Cables inside a serving robot's figure are reached by hand through pairs of 114 mm holes in a flat nylon wall, centres 136 mm apart. Each pair needs a removable cover; with two pairs per robot that makes 240 a year. From the middle between the holes, M4 threads sit 147 mm to each side and 90 mm above and below, their heads 1 mm proud of the wall. The cover goes in through the trolley's frame, a clear window of 450 x 235 mm whose rear plane is 4 mm in front of the wall. It gets splashed with food and wiped.

This is a flat cover, so it is cut from black ABS sheet on the CNC router and needs no paint and no mould. A laser would melt the edges and give off poisonous fumes, hydrogen cyanide among them.

Thickness follows from the gap. The threads' heads hold it 1 mm off the wall, and 3 mm of sheet then ends level with the trolley's rear plane.

At 320 x 206 mm it laps the two holes by 35 mm at the sides and 46 mm above and below, so they stay out of sight at an angle. It still passes the window with 29 mm to spare in height.

The four holes are 5.5 mm for M4 screws. That gives 0.75 mm of play all round, for threads set in a moulded wall.

CAD program (FreeCAD, mm):

```python
"""Hatch."""

import FreeCAD as App
import Part
from FreeCAD import Vector

SIDES = (-1, 1)
CLEAR = {3: 3.4, 4: 4.5, 5: 5.5, 6: 6.6, 8: 9}  # clearance holes, ISO 273 medium


def grid(x, y, dx, dy):
    return [(x + i * dx / 2, y + k * dy / 2) for i in SIDES for k in SIDES]


HATCH_W = 320
HATCH_H = 206
HATCH_T = 3
HATCH_SCREWS = grid(0, 0, HATCH_W - 26, HATCH_H - 26)


def holes(shape, d, places):
    """Drills through all at places (x, y)."""
    drills = [Part.makeCylinder(d / 2, 4000, Vector(x, y, -2000)) for x, y in places]
    return shape.cut(drills)


hatch = Part.makeBox(HATCH_W, HATCH_H, HATCH_T, Vector(-HATCH_W / 2, -HATCH_H / 2, 0))
corners = [
    e for e in hatch.Edges
    if abs(e.Vertexes[0].X - e.Vertexes[1].X) < 1e-6
    and abs(e.Vertexes[0].Y - e.Vertexes[1].Y) < 1e-6
]
hatch = hatch.makeFillet(10, corners)
hatch = holes(hatch, CLEAR[5], HATCH_SCREWS)

result = hatch
Part.show(result)
```
